The front closure of a 40 mm air cylinder also guides the rod and stops the piston. Heights run forward from the plane where the flat piston face stops.

- Barrel: 40 mm bore up to 4.3 mm, then a step to a 42 mm H8 seat. A circlip's rear face lies at 9.1 mm, and its lugs reach in to 16.6 mm from the axis. The barrel ends at 13.8 mm; nothing solid may stand past it.
- Air enters through a 2.5 mm hole in the bore wall, centred at 1.3 mm, and must reach the whole piston face at the stop.
- Rod: 16 mm f8, chromed, with side load guided elsewhere.
- Bought seals: a 39 x 1.5 mm O-ring in the seat, and a rod seal for a groove 24 mm across and 3.5 mm wide, whose 20.5 mm neck points forward.

Outward load is 1,885 N, with blows estimated at 7 kN. 30,000 a year.

With side load kept off the rod, anodised 6061-T6 can be the bearing itself, and no bush is needed. The guide is 7.7 mm long. Turning guide, register and seal grooves in one chucking keeps them in line.

The piston meets a rim 18 to 23.4 mm across, right beside the rod, so a blow hardly bends the piston. Two notches 0.8 mm deep carry air through the rim. Ahead of it the neck is only 36 mm across, which leaves the air hole open.

The 41.95 mm register ends at 9.0 mm, 0.1 mm short of the circlip, so the clip can always spring fully into its groove. Its O-ring groove is 39.7 mm across and squeezes the cord by 23%.

The hub is 28 mm across. That leaves 2 mm of metal around the rod seal, and its 1.5 mm root radius still clears the circlip's lugs. It ends at 13.5 mm, below the barrel's face.

The part in CadQuery (millimetres):

```python
"""Collar."""

import cadquery as cq

STROKE = 10  # +1.0/0
TRAVEL = STROKE + 0.2  # from stop to stop, so that no cylinder of a lot falls short
LEAD_IN = 0.3
EDGE_BREAK = 0.2
BODY_L = 29.5 + STROKE
RIM_W = 3
RIM_L = 1
NOTCH_W = 6.35
NOTCH_L = 0.8
WALL_Z = 2
WALL_PLUG_L = 3.5
WALL_FLANGE_T = 2
WALL_T = WALL_PLUG_L + WALL_FLANGE_T
PISTON_Z = WALL_Z + WALL_T
PISTON_L = 8
ROD_Z = PISTON_Z + PISTON_L
ROD_SIZE = 16
SEAT_D = 42
CLIP_Z = BODY_L - 4.7
COLLAR_Z = ROD_Z + TRAVEL
HUB_SUNK = 0.3
COLLAR_L = BODY_L - HUB_SUNK - COLLAR_Z
COLLAR_D = SEAT_D - 0.05  # slips into its seat as H8/e8, with 0.05 to 0.13 of play
CLIP_ROOM = 0.1  # the collar stays clear of the groove, so that the circlip always seats
COLLAR_FACE = CLIP_Z - CLIP_ROOM - COLLAR_Z
NECK_D = 36  # clears the air hole in the bore wall
NECK_L = 4.3
HUB_D = 28
HUB_ROOT_R = 1.5
HUB_MOUTH_D = 20.5
HUB_LIP_L = 1
ROD_GROOVE_D = 24
ROD_GROOVE_W = 3.5
ROD_GROOVE_Z = COLLAR_L - HUB_LIP_L - ROD_GROOVE_W
COLLAR_RIM_D = 24  # stops the piston next to the rod, so that the blow hardly dishes it
COLLAR_ROOM_D = COLLAR_RIM_D - 2 * RIM_W
GASKET_GROOVE_D = SEAT_D - 2.3
GASKET_GROOVE_W = 2
GASKET_GROOVE_Z = NECK_L + 1.2


def turned(*corners):
    """The solid turned about z, from the (diameter, z) corners of its half section."""
    return cq.Workplane("XZ").polyline([(d / 2, z) for d, z in corners]).close().revolve(360, (0, 0), (0, 1))


def band(inner_d, outer_d, z, width):
    """A plain ring, groove or counterbore."""
    return turned((inner_d, z), (outer_d, z), (outer_d, z + width), (inner_d, z + width))


def rims(body, *places):
    """The round edges at the given (diameter, z) places."""
    return body.edges("%CIRCLE").filter(
        lambda e: any(abs(2 * e.radius() - d) + abs(e.Center().z - z) < 1e-3 for d, z in places)
    )


collar = turned((0, 0), (COLLAR_RIM_D, 0), (COLLAR_RIM_D, RIM_L), (NECK_D, RIM_L), (NECK_D, NECK_L),
                (COLLAR_D, NECK_L), (COLLAR_D, COLLAR_FACE), (HUB_D, COLLAR_FACE), (HUB_D, COLLAR_L), (0, COLLAR_L))
collar = rims(collar, (HUB_D, COLLAR_FACE)).fillet(HUB_ROOT_R)

# Rod guide and seal grooves
collar = (
    collar.faces(">Z").workplane(origin=(0, 0, COLLAR_L))
    .cboreHole(ROD_SIZE, HUB_MOUTH_D, HUB_LIP_L)
    .cut(band(0, ROD_GROOVE_D, ROD_GROOVE_Z, ROD_GROOVE_W))
    .cut(band(GASKET_GROOVE_D, SEAT_D, GASKET_GROOVE_Z, GASKET_GROOVE_W))
)

# Air room inside the stop rim, lead-ins, and two notches through the rim
collar = collar.cut(band(0, COLLAR_ROOM_D, 0, RIM_L))
collar = rims(collar, (COLLAR_RIM_D, 0), (NECK_D, RIM_L), (COLLAR_D, NECK_L), (ROD_SIZE, RIM_L),
              (HUB_MOUTH_D, COLLAR_L)).chamfer(LEAD_IN)
collar = rims(collar, (HUB_D, COLLAR_L)).chamfer(EDGE_BREAK)
collar = collar.cut(cq.Workplane("XY").box(SEAT_D, NOTCH_W, NOTCH_L, centered=(True, True, False)))

result = collar
```
